In a drone's seed gate, a small gear must turn a toothed sector of module 1.25 with 38 teeth, 32.5 mm away between centres, and be driven by a nylon bevel wheel fixed on its front end. It runs on a fixed axle standing out of a wall, and from that wall the sector's teeth lie at 1.2 to 7.2 mm and the bevel wheel's hub at 7.6 to 9.75 mm; the axle has an 8 mm boss to 2 mm, a 4 mm shoulder to 8 mm, then a 7 mm head. When a ball is caught, the motor stalls with 1.4 N m at the sector, grit is about, and 40 are needed a year.

The centre distance gives 14 teeth: 1.25 x (38 + 14) / 2 = 32.5 mm. At a stall the sector's 23.75 mm pitch radius turns 1.4 N m into 59 N on the teeth. Over a 6 mm face that is about 28 MPa at the root, again at every caught ball. That is too near nylon's limit but easy for brass, which also runs well on a steel axle.

The teeth are 7.4 mm long and overlap the sector on both sides. In front, the same teeth run on for 2.15 mm, turned down to 17.5 mm. They form a spline that keys the bevel wheel, so one hobbing pass makes both.

The bore is 4.1 mm. Counterbores of 9 and 8 mm sink the axle's boss and head into the gear, which keeps the whole piece 9.55 mm long and leaves 0.2 mm of play at each end.

The model, in build123d:

```python
"""Gate pinion. The origin is the apex of the bevel gears' cones, on the axle's line 12 mm in front of the wall; z points away from the wall, which lies at z = -12. Brass, since these teeth bear the stall on a caught ball."""

import math
from build123d import *

TOP = (Align.CENTER, Align.CENTER, Align.MAX)
CUT = Mode.SUBTRACT
UP, DOWN = Vector(0, 0, 1), Vector(0, 0, -1)
THROAT_Y = 26
THROAT_WALL = 5
MODULE = 1.25
PINION_TEETH = 14
BACKLASH = 0.15
BEVEL_MODULE = 1.5
BEVEL_SHIFT = 0.25
END_PLAY = 0.2
JAW_HUB_T = 6
APEX_Y = 43
AXLE_BOSS = 2
SPLINE_D, AXLE_BORE, AXLE_HEAD_BORE, AXLE_BOSS_BORE = 17.5, 4.1, 8, 9  # the gate pinion's shortened teeth key it into the bevel wheel


def sin(a):
    return math.sin(math.radians(a))


def cos(a):
    return math.cos(math.radians(a))


def tan(a):
    return math.tan(math.radians(a))


def polar(r, a):
    return (r * cos(a), r * sin(a))


def seat(at, way=UP, x=None):
    """A place whose z axis points along way: a screw's head, a nut or an insert's mouth lies on that side."""
    return Location(Plane(origin=at, z_dir=way, x_dir=x))


NECK_Y = THROAT_Y + THROAT_WALL
JAW_HUB_Y = NECK_Y + END_PLAY + 1
CHEEK_Y = JAW_HUB_Y + JAW_HUB_T
PINION_START, CROWN_START = NECK_Y + END_PLAY - APEX_Y, CHEEK_Y + 0.4 - APEX_Y  # from the cones' apex
CROWN_ROOT = -(1.25 + BEVEL_SHIFT) * BEVEL_MODULE
AXLE_HEAD = NECK_Y + AXLE_BOSS + 6 - END_PLAY - APEX_Y


def holes(places, d, depth, above=0):
    """Round holes from each place down along its -z, begun that far above it."""
    with Locations(*[p * Pos(0, 0, above) for p in places]):
        Cylinder(d / 2, depth + above, align=TOP, mode=CUT)


def flank(module, teeth, backlash, shift=0.0):
    """(radius, half angle) along an involute tooth, 20 degrees, from its root to its tip."""
    pitch = module * teeth / 2
    base, root, tip = pitch * cos(20), pitch - (1.25 - shift) * module, pitch + (1 + shift) * module
    involute = lambda r: math.degrees(math.sqrt(max(r / base, 1) ** 2 - 1) - math.acos(min(base / r, 1)))
    half = math.degrees((math.pi * module / 2 + 2 * shift * module * tan(20) - backlash) / (2 * pitch)) + involute(pitch)
    low = max(base, root)
    return [(r, half - involute(r)) for r in (root, (low + pitch) / 2, pitch, (pitch + tip) / 2, tip)]


def gear_outline(teeth, backlash, first=0.0):
    """A spur gear with a tooth at the angle first."""
    side, step = flank(MODULE, teeth, backlash), 360 / teeth
    with BuildSketch() as outline:
        with BuildLine():
            for k in range(teeth):
                rising, falling = ([polar(r, first + k * step + way * a) for r, a in side] for way in (-1, 1))
                Spline(*rising)
                Line(rising[-1], falling[-1])
                Spline(*falling[::-1])
                Line(falling[0], polar(side[0][0], first + (k + 1) * step - side[0][1]))
        make_face()
    return outline.sketch


def spline_outline(play=0.0):
    """The gate pinion's shortened teeth."""
    with BuildSketch() as outline:
        add(gear_outline(PINION_TEETH, BACKLASH - 2 * play))
        Circle(SPLINE_D / 2 + play, mode=Mode.INTERSECT)
    return outline.sketch


with BuildPart() as pinion:
    extrude(Plane.XY.offset(PINION_START) * gear_outline(PINION_TEETH, BACKLASH), CROWN_START - PINION_START)
    extrude(Plane.XY.offset(CROWN_START) * spline_outline(), CROWN_ROOT - CROWN_START)
    holes([Pos(0, 0, CROWN_ROOT)], AXLE_BORE, CROWN_ROOT - PINION_START)
    holes([Pos(0, 0, CROWN_ROOT)], AXLE_HEAD_BORE, CROWN_ROOT - AXLE_HEAD)
    holes([seat((0, 0, PINION_START), DOWN)], AXLE_BOSS_BORE, AXLE_BOSS)

result = pinion.part
```
